- Keeps rain and dust out between a drone's frame and the removable floor plate of an electronics bay.
- Datum: aircraft centre; sizes for the front bay, and the rear one is the same turned round.
- Frame faces, all flush: side beams x = ±172 to ±197, as far as y = -355; crossbeam y = -400 to -425; rear flange y = -134.5 to -156.5 and x = ±166, with sealant from there to the beams.
- Beyond the side beams lie corner blocks, whose inner edges run from about (±174, -362) to (±149, -402). A pocket in each is shut with foam, flush below.
- The plate, 1.5 mm aluminium, spans x = ±197 from y = -137 to -394, then x = ±96 to y = -425. Leg fittings stand just outside those notches, with faces at x = ±97 and y = -395.
- Screws at (±184.5, -175), (±184.5, -290), (±70, -412.5), (±70, -148.5). Round each, a 9 mm metal seat keeps plate and frame 0.8 mm apart.
- The plate is taken off for repairs and refitted. 400 a year.

The metal seats set the gap, so the foam only has to fill it. At 1.2 mm it is squeezed by a third to 0.8. That closes small unevenness near the screws, but it bows the thin plate between them. They stand up to 140 mm apart, and the front corners lie about 105 mm past the last one. A soft foam pushes back with about 30 kPa at that squeeze, or 0.75 N on each millimetre of a 25 mm band. Under that push a 50 mm strip of the plate would give way by 3.8 mm midway between screws 140 mm apart, and by 0.76 mm even if they held its ends stiffly. Both are more than the 0.4 mm of squeeze, so the plate yields until the foam there has little or none left. Rain and dust can then get in midway and at the front corners: as drawn, the seal misses its need.

The plate must get more screws, no more than 70 mm apart along the beams and the rear flange, with the last at (±184.5, -360), tapped into the corner blocks beside their pockets. The strip then gives way by 0.24 mm at most, which leaves the foam at least 0.16 mm of squeeze. Each new screw needs its metal seat, and a 9.5 mm hole in the gasket. A firm foam would bow the plate more, so a soft grade is needed too.

Closed-cell foam takes up no water. It is self-adhesive and sticks to the plate, so it comes away with it and can be renewed on a bench. Laser cutting suits 400 a year and the many holes.

The band covers the full 25 mm of the beams and about 20 mm at the rear flange. Holes of 9.5 mm let the 9 mm seats through; foam caught under them would spoil the gap. At the notches the gasket stands 1.3 mm past the plate, 0.3 mm more than the gap to the leg fittings, so its edge presses on them and shuts the corner.

The model, in CadQuery:

```python
"""Tray gasket. Stuck on the tray."""

import cadquery as cq

RIVET_NUT_HEAD = 9
SIDE_X = 184.5
CROSS_Y = 412.5
BAY_Y = 134.5  # face of a bulkhead
PLATE_START = 137
PLATE_R = 5
TRAY_CORNERS = [(197, 394), (96, 394, 1), (96, 425)]
BAY_GASKET_T, TRAY_GASKET_LIP = 1.2, 1.3  # the lip presses on the leg sockets
TRAY_OPENING = [(172, 157), (172, 362), (160, 382), (86, 382), (86, 400)]
PLATE_SCREWS_Y, PLATE_SCREWS_X = (175, 290), (-70, 70)  # along the side beams and the crossbeams
TRAY_EDGE_SCREWS = [(x, 14) for x in (-70, 70)]  # in the foot of the bulkhead


def both_sides(corners):
    """The right half of an outline, completed about the y axis."""
    return [*corners, *[(-x, y) for x, y in reversed(corners)]]


PLATE_SCREWS = [(side * SIDE_X, -y) for side in (-1, 1) for y in PLATE_SCREWS_Y] + [(x, -CROSS_Y) for x in PLATE_SCREWS_X]
TRAY_EDGE = [(x, -BAY_Y - along) for x, along in TRAY_EDGE_SCREWS]

(side, notch_y), _, (notch_x, end) = TRAY_CORNERS
x, y = notch_x + TRAY_GASKET_LIP, notch_y + TRAY_GASKET_LIP

plate = (
    cq.Workplane("XY")
    .polyline(both_sides([(side, -PLATE_START), (side, -y), (x, -y), (x, -end)]))
    .close()
    .extrude(BAY_GASKET_T)
    .edges("|Z exc (<X or >X or <Y or >Y)")  # inner corners of the notches
    .fillet(0.5)
    .edges("|Z and (<X or >X or <Y or >Y)")
    .fillet(PLATE_R)
)

opening = (
    cq.Workplane("XY")
    .polyline(both_sides([(x, -y) for x, y in TRAY_OPENING]))
    .close()
    .extrude(BAY_GASKET_T)
    .edges("|Z")
    .fillet(PLATE_R)
)

screw_holes = (
    cq.Workplane("XY")
    .pushPoints(PLATE_SCREWS + TRAY_EDGE)
    .circle((RIVET_NUT_HEAD + 0.5) / 2)
    .extrude(BAY_GASKET_T)
)

result = plate.cut(opening).cut(screw_holes)
```
